- Holds a drone's compass level inside a leaning leg, far from the power wiring.
- Compass: potted block, 16 × 20 × 6 mm, its four 6 mm edges rounded to a 2 mm radius. Its 2 mm lead leaves one 16 mm side, 4 mm above the base. It must be replaceable.
- Leg: a flat metal plate, 2.28 mm thick, leaning 16.6° from upright. Its inner face is the datum; 30 mm is free in front of it.
- A round spacer, 6 mm across, stands square on that face.
- Starting 4.5 mm below the spacer's axis, along the leg, is a window 60 mm long. It narrows from 14.3 to 10.2 mm and has 1.8 mm corners.
- The block's sides must stand level and upright. A fixed error of 2° can be calibrated out; movement can't.
- Nothing magnetic. Vibration, sun, dust. 40 a year.

The leg already offers two references, and I use both. An eye with a 6.4 mm hole slips round the spacer and sets the position. A tapered key, 20 mm long and 2 deep, drops into the window and sets the angle. The key stays just inside the plate's thickness.

The pocket is turned 16.6° against eye and key, so the compass stands level on the leaning leg. It has 0.2 mm of play all round, which lets the block turn 1.4° (0.4 mm over the 16 mm between its rounded corners). The play at eye and key adds 0.9° (0.4 mm over 24.5 mm). Together that is 2.4°, more than the 2° allowed, so one long side of the block must be held against the pocket's wall while its bond sets. Only the 0.9° is then left, which becomes fixed once everything is bonded.

The floor is 2 mm and the rim only 2.5 high with a 1.6 mm wall, so the lead passes over it. No blade gets under the block behind that rim, so the neutral silicone that holds it goes only into the 0.5 mm chamfer round the pocket's mouth, never on the floor. There a blade can cut it to change the compass.

Pocket, eye and key lie on two faces and would need two settings on a mill; the skew adds none. Printed in PA12 they come in one piece, non-magnetic and without tooling for 40 a year.

The model, in FreeCAD:

```python
"""Compass mount. The plate's inner face lies at z = 0, with z pointing away from it and y upright.
The origin is the middle of the leg's head, so the spacer's axis stands at x = -45.1, y = -171.4.
The spacer places the mount, and the key in the window clocks it."""

import FreeCAD as App
import Part
from FreeCAD import Vector
import math

LEAD_IN = 0.5
ARM_Z = 376
LEG_LEAN = 16.6
LEG_HEAD = (50, 40)
WHEEL_D = 70
LEG_LENGTH = (ARM_Z - LEG_HEAD[1] / 2 - WHEEL_D / 2) / math.cos(math.radians(LEG_LEAN))
RUNGS = [39 + 69 * k for k in range(4)]  # the leg's crossbars, each with a spacer, measured up from the wheel's axle
LEG_FOOT_W, LEG_KNEE_W, LEG_RAIL, RUNG_W, LEG_CORNER = 13, 30, 5.3, 9, 1.8
COMPASS_RUNG, COMPASS_DROP = RUNGS[2], 16  # the crossbar whose spacer carries the mount, and how far below it the compass's middle lies
COMPASS, COMPASS_PLAY = (16, 20, 6), 0.2
COMPASS_FLOOR, COMPASS_WALL, COMPASS_RIM, COMPASS_EYE = 2, 1.6, 2.5, (6.4, 10)  # its mount's eye lies round the rung's spacer
COMPASS_KEY = (20, 2)  # length and depth of the key in the leg's window, which sets the compass level


def polar(r, angle, across=0):
    """A point at that radius and angle, set off sideways by across."""
    a = math.radians(angle)
    return (r * math.cos(a) - across * math.sin(a), r * math.sin(a) + across * math.cos(a))


def leg_point(along, across=0):
    """A point of the leg, measured up from the axle."""
    x, y = polar(along - LEG_LENGTH, 90 - LEG_LEAN, -across)
    return Vector(x, y - LEG_HEAD[1] / 2, 0)


COMPASS_AT = leg_point(COMPASS_RUNG - COMPASS_DROP)


def round_uprights(shape, radius):
    """Round the upright edges of a block."""
    return shape.makeFillet(radius, [e for e in shape.Edges if e.BoundBox.ZLength > 1])


def rounded_block(width, length, height, radius, z=0):
    """A block with rounded corners, centred on the compass."""
    corner = COMPASS_AT + Vector(-width / 2, -length / 2, z)
    return round_uprights(Part.makeBox(width, length, height, corner), radius)


def mouth(d, at, size=LEAD_IN):
    """The lead-in of a bore."""
    return Part.makeCone(d / 2 + size, d / 2, size, at)


def leg_half_width(along):
    return (LEG_FOOT_W + (LEG_KNEE_W - LEG_FOOT_W) * along / RUNGS[-1]) / 2


def flank_at(s, side):
    return leg_point(s, side * (leg_half_width(s) - LEG_RAIL - COMPASS_PLAY))


top = COMPASS_RUNG - RUNG_W / 2 - LEG_CORNER
pocket = [size + 2 * COMPASS_PLAY for size in COMPASS[:2]]
height = COMPASS_FLOOR + COMPASS_RIM

# Plate with the eye's arm
mount = rounded_block(*[size + 2 * COMPASS_WALL for size in pocket], height, 2 + COMPASS_WALL)
low, high, r = COMPASS_RUNG - COMPASS_DROP / 2, COMPASS_RUNG, COMPASS_EYE[1] / 2
slot = Part.Wire([
    Part.LineSegment(leg_point(low, r), leg_point(high, r)).toShape(),
    Part.Arc(leg_point(high, r), leg_point(high + r), leg_point(high, -r)).toShape(),
    Part.LineSegment(leg_point(high, -r), leg_point(low, -r)).toShape(),
    Part.Arc(leg_point(low, -r), leg_point(low - r), leg_point(low, r)).toShape(),
])
mount = mount.fuse(Part.Face(slot).extrude(Vector(0, 0, height))).removeSplitter()

# Compass pocket, with a lead-in round its rim
mount = mount.cut(rounded_block(*pocket, COMPASS_RIM, 2, COMPASS_FLOOR))
rim = max(mount.Faces, key=lambda f: f.CenterOfMass.z)
inner = [w for w in rim.Wires if not w.isSame(rim.OuterWire)][0]
mount = mount.makeChamfer(LEAD_IN, inner.Edges)

# Key in the leg's window
corners = [flank_at(top - COMPASS_KEY[0], -1), flank_at(top - COMPASS_KEY[0], 1), flank_at(top, 1), flank_at(top, -1)]
key = Part.Face(Part.makePolygon(corners + corners[:1])).extrude(Vector(0, 0, -COMPASS_KEY[1]))
key = round_uprights(key, LEG_CORNER)
key = key.makeChamfer(LEAD_IN, [e for e in key.Edges if e.CenterOfMass.z < -COMPASS_KEY[1] + 0.01])
mount = mount.fuse(key).removeSplitter()

# Bore for the rung's spacer
eye = leg_point(COMPASS_RUNG)
mount = mount.cut(Part.makeCylinder(COMPASS_EYE[0] / 2, height, eye))
mount = mount.cut(mouth(COMPASS_EYE[0], eye))

result = mount
Part.show(result)
```
